Four posts hold the deck over the nose of a quadcopter. Each stands between two flat plates whose facing sides are 28 mm apart, and takes an M3 screw at each end. The screws reach at most 5.8 mm into the post.

Two upright camera plates, 28.06 mm high, stand between the same flat plates and are meant to be clamped by them, so the posts set that squeeze. The edge of a camera plate comes as near as 3.5 mm to a post's axis.

On the deck above sits a 158 g camera, which presses with about 12 N at full thrust. Crashes load the posts far harder, and the screws are undone for repairs. Weight counts. Make 1,200 a year.

Length is the size that matters: at 28.00 mm, the 28.06 mm camera plates are squeezed by 0.06 mm. Everything else follows from the M3 thread and the room.

A 5 mm diameter leaves 1 mm of wall round the thread and 1 mm of air to the camera plate's edge. Even if one post took the whole 12 N, its threaded section of 12.6 mm² would see only 1 MPa. The wall is there for crashes and screw tension.

Each end is drilled 10.5 mm deep and threaded for 8 mm. The longest screw therefore stops 2.2 mm short of the thread's end, and the tap has room to run out. The 7 mm between the holes stays solid.

The material is 6061-T6 bright bar, already at its finished diameter, so the lathe only cuts to length, chamfers by 0.3 mm, drills and taps. The posts are then anodised black.

The model, in build123d:

```python
"""Long standoff."""

from build123d import *

LONG_POST = 28
POST_D = 5
POST_THREAD, POST_DRILL = 8, 10.5
M3_CORE = 2.5
UP = (Align.CENTER, Align.CENTER, Align.MIN)
length = LONG_POST

with BuildPart() as post:
    Cylinder(POST_D / 2, length, align=UP)
    chamfer(post.edges().filter_by(GeomType.CIRCLE), 0.3)
    for end in (Plane.XY.offset(length), Plane(origin=(0, 0, 0), z_dir=(0, 0, -1))):
        with Locations(end):
            Hole(M3_CORE / 2, POST_DRILL)
            Hole(1.5, POST_THREAD)

result = post.part
```
